- Lower half of a drone's slide-in battery case, permanently closed by an upper half.
- Datum: middle of the case's front end, in the plane where the halves meet; x toward the tail, z up.
- Hull tunnel: 47.4 mm wide; the slide rails on its floor reach z -13.8.
- Cells: four pouches, 296 g together, from x 8.3 to 114.3, 44 mm wide, z -11.7 to 15.5. They need 1 mm below to swell. Foam pads, 8 x 38 mm, hold them off the case's floor at x 15.3 and 107.3. Their tabs point forward, the lowest at z -8.5, and nickel strips join them to the circuit board.
- Circuit board: 43 x 28.6 x 1 mm, upright, x 5 to 6, centred at z 1.9. Its socket, 24.4 x 6 mm, looks out at the front at z 0.
- Latches: a stem through each flank at x 119.2, with a spring that bears at 10.8 mm from the middle and a 2.5 mm guide pin.
- At the tail: an 8 mm button, and a switch board 18 x 12 x 0.8 mm at x 121.6.
- A hard landing throws the cells with about 10 N. Their tabs must not take it.
- Must resist fire. 300,000 a year.

Lithium cells call for a flame-retardant case, and the many seats inside call for a moulding: PC-ABS V0 with 0.9 mm walls. It is 46.6 mm wide and 13.7 mm deep, so it just slides in the tunnel and leaves 1.1 mm under the cells.

The tabs decide the rest. A sill 3 mm high stands 0.2 mm ahead of the cells, and a full-height bulkhead about 0.4 mm behind them. These stop the cells, but the board has only 0.1 mm of play each way in its ribs, so with straight nickel strips the tabs would be pushed by 0.1 mm or pulled by 0.3 mm before the cells are stopped. The designer of the cell stack is therefore asked for a bend in each strip, in the 2.3 mm between cells and board, that gives 0.5 mm each way: the cells' 0.4 mm and the board's 0.1 mm. With it, sill and bulkhead take the knock. The sill is low, so it ends short of the tabs, but only 1.3 mm under the lowest; the bends must point to the middle of the stack.

Pairs of short ribs hold the upright board. Two walls take the latch springs, and another backs the switch board against the push on the button. The openings for socket, stems, guide pins and button all reach the joint, so each is half in this part and needs no slide.

Ridges 0.35 mm high along the rim melt in an ultrasonic weld. Four ribs that stand 1.5 mm above the joint line up the upper half lengthwise. Sideways the loose socket and button alone would let it be welded on 0.3 mm out of line, so four more such ribs stand 0.15 mm inside the upper half's walls: two at the flanks at x 2.7, and two at the flanks at x 115.3, between the cells and the latches.

The model, in FreeCAD:

```python
"""Battery tray. Here x 0 lies 71 mm behind the case's front end; z 0 is the joint."""

import math
import FreeCAD as App
import Part
from FreeCAD import Vector

SIDES = (-1, 1)  # left, right
RIB_ROOT_R = 0.4  # inside corners of the mouldings
SHUT_OFF = 3
DIRECTOR_WIDTH, DIRECTOR_HEIGHT = 0.45, 0.35  # the ridge that melts in an ultrasonic weld, drawn as moulded
PACK = [(-71, 23.3, 2), (52.5, 23.3, 3), (56.5, 18, 4)]
PACK_WALL = 0.9
PACK_DEPTHS = {-1: 13.7, 1: 17.5}  # tray, lid: latches and socket lie below the middle, so a pack that is upside down stops on the hull
CELL_SIZE, CELL_X, PACK_BOARD_X = (106, 44, 6.8), -9.7, -65
CELL_SILL, CELL_SILL_HEIGHT = (PACK_BOARD_X + 1, CELL_X - CELL_SIZE[0] / 2 - 0.2), 3  # x from, to; it ends short of the tabs
LATCH_HALF_HEIGHT = 6
LATCH_X = 48.2
LATCH_SEAT_Y = 10.8
LATCH_PIN_D = 2.5
CONTACTS = 10
CONTACT_PITCH = 2.2
SOCKET_WIDTH = CONTACTS * CONTACT_PITCH + 2.4
SWITCH_X = 51.4
GAUGE_BOARD = (18, 12, 0.8)


def whole(half):
    return [*half, *((x, -y, r) for x, y, r in reversed(half))]


def oblong(x0, x1, y0, y1, radius=0):
    return [(x0, y0, radius), (x1, y0, radius), (x1, y1, radius), (x0, y1, radius)]


def flipped(corners, side):
    return [(x, side * y, r) for x, y, r in corners]


def bends(corners):
    """Each corner with its radius, and the directions into it and out of it."""
    points = [Vector(x, y, 0) for x, y, _ in corners]
    for k, point in enumerate(points):
        into = (point - points[k - 1]).normalize()
        out = (points[(k + 1) % len(points)] - point).normalize()
        yield point, corners[k][2], into, out


def inset(corners, depth):
    """The outline moved inward."""
    hand = math.copysign(1, sum(a[0] * b[1] - a[1] * b[0] for a, b in zip(corners, [*corners[1:], corners[0]])))
    moved = []
    for point, radius, into, out in bends(corners):
        point = point + Vector(0, 0, hand).cross(into + out) * (depth / (1 + into.dot(out)))
        convex = math.copysign(1, hand * into.cross(out).z)
        moved.append((point.x, point.y, radius and max(radius - convex * depth, 0.3)))
    return moved


def outline(corners, z=0):
    """A closed wire through corners (x, y, radius)."""
    lift = Vector(0, 0, z)
    runs = []
    for point, radius, into, out in bends(corners):
        point = point + lift
        if radius:
            half = into.getAngle(out) / 2
            reach, sag = radius * math.tan(half), radius * (1 / math.cos(half) - 1)
            runs.append([point - into * reach, point + (out - into).normalize() * sag, point + out * reach])
        else:
            runs.append([point])
    edges = []
    for run, following in zip(runs, [*runs[1:], runs[0]]):
        if len(run) == 3:
            edges.append(Part.Arc(*run).toShape())
        edges.append(Part.LineSegment(run[-1], following[0]).toShape())
    return Part.Wire(edges)


def slab(corners, z0, z1, draft=1.0):
    """An outline drawn from z0 to z1, narrowing by the draft."""
    far = inset(corners, abs(z1 - z0) * math.tan(math.radians(draft)))
    return Part.makeLoft([outline(corners, z0), outline(far, z1)], True, True)


def energy_director(start, end):
    """A ridge along a rim that is welded."""
    a, b = Vector(*start, 0), Vector(*end, 0)
    across = (b - a).cross(Vector(0, 0, 1)).normalize()
    half = DIRECTOR_WIDTH / 2
    section = [(-0.2, -half), (0, -half), (DIRECTOR_HEIGHT, 0), (0, half), (-0.2, half)]
    points = [a + across * y + Vector(0, 0, z) for z, y in section]
    return Part.Face(Part.makePolygon([*points, points[0]])).extrude(b - a)


def new_edges(body, *parts):
    """The edges of a fused body in which its parts meet."""
    old = Part.makeCompound([e for part in parts for e in part.Edges if not e.Degenerated])
    found = []
    for e in body.Edges:
        if e.Degenerated:
            continue
        point = e.valueAt(e.FirstParameter + 0.4 * (e.LastParameter - e.FirstParameter))
        if old.distToShape(Part.Vertex(point))[0] > 1e-3:
            found.append(e)
    return found


def blend(body, features, radius):
    """Adds ribs or bosses, and rounds the corners in which they meet the walls and each other."""
    fused = body.fuse(features).removeSplitter()
    return fused.makeFillet(radius, new_edges(fused, body, *features))


def rooted(feature, z, into, radius):
    """A rib or boss with a rounded root, for a level floor at z whose plastic lies on this side."""
    reach = 400
    floor = Part.makeBox(2 * reach, 2 * reach, reach, Vector(-reach, -reach, min(z, z + into * reach)))
    return blend(floor, [feature], radius).cut(floor)


def pack_body(side, wall=0.0):
    corners, end = inset(whole(PACK), wall), PACK_DEPTHS[side] - wall
    levels = [(0, -wall), (0.15, end - 1.2 + wall * 0.6), (1.3 - wall * 0.6, end)]
    return Part.makeLoft([outline(inset(corners, depth), side * z) for depth, z in levels], True, True)


def pack_openings(side):
    """Socket, latch stems and button, all open to the parting."""
    stems = [slab(flipped(oblong(LATCH_X - 1.75, LATCH_X + 1.75, 21.5, 25), s), side * (LATCH_HALF_HEIGHT + 0.15), -side, -SHUT_OFF) for s in SIDES]
    guides = Part.makeCylinder((LATCH_PIN_D + 0.2) / 2, 2 * (LATCH_SEAT_Y + 1), Vector(LATCH_X, -LATCH_SEAT_Y - 1, 0), Vector(0, 1, 0))
    socket = slab(oblong(PACK[0][0] - 2, PACK[0][0] + 2, -SOCKET_WIDTH / 2 - 0.15, SOCKET_WIDTH / 2 + 0.15), side * 3.2, -side, -SHUT_OFF)
    button = Part.makeCylinder(8.3 / 2, 59 - 54.5, Vector(54.5, 0, 0), Vector(1, 0, 0))
    return [*stems, guides, socket, button]


side = -1

shell = pack_body(side).cut(pack_body(side, PACK_WALL))
root = side * (PACK_DEPTHS[side] - 0.5)

# bulkhead behind the cells, seats of the springs and the switch, slot of the board
gauge_x = SWITCH_X - GAUGE_BOARD[2] - 0.06
shell = blend(
    shell,
    [
        slab(oblong(43.7, 44.6, -19, 19), 0, root, -0.6),
        *(slab(flipped(oblong(44, 51.5, LATCH_SEAT_Y - 0.9, LATCH_SEAT_Y), s), 0, root, -0.6) for s in SIDES),
        slab(oblong(gauge_x - 0.9, gauge_x, -3, 3), 0, root, -0.6),
        slab(oblong(gauge_x - 0.5, SWITCH_X + 0.5, -0.5, 0.5), side * (GAUGE_BOARD[1] / 2 + 0.1) + 0.1, root, -0.6),
    ],
    PACK_WALL / 2,
)
shell = blend(
    shell,
    [slab(flipped(oblong(x, x + 0.9, 15, 20), s), root - side * 2.5, root, -0.6) for x in (PACK_BOARD_X - 2, PACK_BOARD_X + 0.1) for s in SIDES],
    RIB_ROOT_R,
)

floor = side * (PACK_DEPTHS[side] - PACK_WALL)  # a sill ahead of the cells stops them in a knock
sill = slab(oblong(*CELL_SILL, -PACK[0][1], PACK[0][1]), floor - side * CELL_SILL_HEIGHT, root, -0.6)
sill = rooted(sill, floor, side, RIB_ROOT_R).common(pack_body(side, PACK_WALL / 2))
shell = shell.fuse(sill).removeSplitter()

if side < 0:
    ribs = []
    for x, way in ((PACK[0][0] + PACK_WALL, 1), (PACK[-1][0] - PACK_WALL, -1)):  # ribs that find the upper shell lengthwise
        for y in (-14.5, 14.5):
            ribs.append(slab(oblong(x - way * 0.3, x + way * 1.3, y - 0.5, y + 0.5), -0.2, root + 0.3, -0.6))
            ribs.append(slab(oblong(x + way * 0.15, x + way * 1.3, y - 0.5, y + 0.5), -0.2, 1.5))
    inside = PACK[0][1] - PACK_WALL
    for x in (-68.3, 44.3):  # ribs that find it sideways, ahead of the board and between cells and latches
        for s in SIDES:
            ribs.append(slab(flipped(oblong(x - 0.5, x + 0.5, inside - 1.3, inside + 0.2), s), -0.2, root + 0.3, -0.6))
            ribs.append(slab(flipped(oblong(x - 0.5, x + 0.5, inside - 1.3, inside - 0.15), s), -0.2, 1.5))
    shell = shell.fuse(ribs).removeSplitter()

    (front, flank, _), _, (back, corner, _) = inset(whole(PACK), PACK_WALL / 2)[:3]
    seams = [((front + 2, flank), (LATCH_X - 3, flank)), ((front, SOCKET_WIDTH / 2 + 1), (front, flank - 2)), ((back, 5), (back, corner - 2))]
    directors = [energy_director(*((x, s * y) for x, y in seam)) for seam in seams for s in SIDES]
    shell = shell.fuse(directors).removeSplitter()

result = shell.cut(pack_openings(side)).removeSplitter()
Part.show(result)
```
